On the inner end of a toy robot's left hip shaft sits a lever that couples this leg to the other leg and to the arm. Distances run outward from the robot's middle plane. The thigh's key, 9.2 mm round with flats 7.6 mm apart, ends at 6.2 mm and takes a 2.6 mm screw from the inside; the body has a wall with a 9.2 mm bore from 2.1 to 3.6 mm and another wall from 16 mm. A 3 mm steel bar crosses 11 mm above the hip axis, pivots on the middle plane and pushes with up to 16 N. A push rod with a 4.25 mm eye lies from 10.3 to 12.8 mm, on a radius of 15.5 mm, 22.5° above the rearward horizontal. The leg swings 12° each way. The robot is laid together from the front; 100,000 a year.

Four jobs meet here: bearing, key, fork and crank. One acetal moulding does them all, and runs dry in the wall, on the bar and in the rod.

A 12 mm sleeve slips over the key with 0.06 mm of play. At its inner end a 9 mm journal runs in the body's wall and steadies the leg. The screw's head sinks into that journal and pulls on a 1.6 mm floor.

The fork is open on top, so the bar drops in and can slide as the lever swings. At full swing the bar stands about 10° askew. Through prongs 1.4 mm thick it then needs 3/cos 10° + 1.4 × tan 10° = 3.3 mm, so the slot is 3.35 mm. Each prong is 2.6 mm wide, and 16 N at 1.7 mm above the slot's root gives 17 MPa.

The crank is a 2.4 mm plate with a 4 mm pin that points inward, so the rod slips on from the middle.

The part in CadQuery (millimetres):

```python
"""Left hip lever."""

import math
import cadquery as cq

CORE_DRAFT = 0.6  # ribs, bosses and bores
HIP_Z = 105
BIG = (2.6, 2.05, 2.9, 5.2, 7.5, 5.2)
FLOOR = 1.6  # under a screw's head
HIP_KEY = (9.2, 7.6, 6.2)
HIP_JOURNAL_D = 9
LEVER_X, LEVER_HUB_D = (2.2, 3.8, 13, 15.4, 15.8), 12  # end of the journal, shoulder, back and face of the plate, end of the hub
ROCKER_Z = 116
ROCKER_FORK = (3.35, 1.4, 1.6)  # width of the slot, thickness of the prongs, their length past the bar's middle
CRANK_ANGLE = 22.5
HIP_CRANK = 15.5
ROD_X = (10.3, 12.8)
ROD_PIN_D = 4


def polar(r, degrees):
    return r * math.cos(math.radians(degrees)), r * math.sin(math.radians(degrees))


def tan(degrees):
    return math.tan(math.radians(degrees))


def turned(at, steps):
    """A round body on the axis along x through at, from steps (place on the axis, radius)."""
    rim = [(steps[0][0], 0), *steps, (steps[-1][0], 0)]
    return cq.Workplane("XY", origin=(0, *at)).polyline(rim).close().revolve(360, (0, 0, 0), (1, 0, 0))


def post(at, start, end, d, draft=CORE_DRAFT):
    """A boss or a core pin, d across at start and growing by its draft toward end."""
    return turned(at, [(start, d / 2), (end, d / 2 + abs(end - start) * tan(draft))])


def flatted(start, end, d, flats):
    """A round key along x with two flats."""
    grow = 2 * (end - start) * tan(CORE_DRAFT)
    prism = (
        cq.Workplane("YZ", origin=(start, 0, 0))
        .rect(flats, 2 * d)
        .workplane(offset=end - start)
        .rect(flats + grow, 2 * d + grow)
        .loft(ruled=True)
    )
    return post((0, 0), start, end, d).intersect(prism)


def rod_pin(at, root):
    """The push rod's pin. It points inward; a keeper, fitted in the body after the rod, stops the rod from slipping off."""
    r = ROD_PIN_D / 2
    return turned(at, [(root, r + 0.02), (ROD_X[0] + 0.2, r - 0.02), (ROD_X[0] - 0.1, r - 0.3)])


def make_left_hip_lever():
    """A sleeve on the thigh's key, with the inner journal, a fork for the rocker bar and the crank of the push rod."""
    start, shoulder, back, face, end = LEVER_X
    slot, prong, past = ROCKER_FORK
    crank, reach, r, journal = polar(HIP_CRANK, CRANK_ANGLE), ROCKER_Z - HIP_Z, LEVER_HUB_D / 2, HIP_JOURNAL_D / 2

    plate = cq.Workplane("YZ", origin=(back, 0, 0)).circle(r + 0.1).extrude(face - back)
    arm = (
        cq.Workplane("YZ", origin=(back, crank[0] / 2, crank[1] / 2))
        .slot2D(HIP_CRANK + 6, 6, CRANK_ANGLE)
        .extrude(face - back)
    )

    tip = cq.Workplane("YZ", origin=(back, 0, reach + past))
    fork = (
        cq.Workplane("YZ", origin=(back, 0, (reach + past) / 2))
        .rect(slot + 5.2, reach + past)
        .extrude(prong)
        .edges("|X")
        .fillet(1)
        .cut(tip.slot2D(2 * past + slot, slot, 90).extrude(prong))
        .cut(tip.polygon(4, slot * 0.85 * math.sqrt(2)).extrude(prong))
    )

    hub = turned((0, 0), [(start, journal - 0.2), (start + 0.2, journal), (shoulder, journal), (shoulder, r - 0.6), (shoulder + 0.4, r - 0.2), (back, r - 0.08),
                          (face, r), (end, r - 0.3)])

    return (
        plate.union(arm)
        .union(fork)
        .union(hub)
        .union(rod_pin(crank, back + 0.5))
        .cut(flatted(HIP_KEY[2], end + 1, HIP_KEY[0] + 0.06, HIP_KEY[1] + 0.06))
        .cut(post((0, 0), HIP_KEY[2] - FLOOR, start - 1, BIG[3]))
        .cut(post((0, 0), start, end, BIG[2], 0))
    )


result = make_left_hip_lever()
```
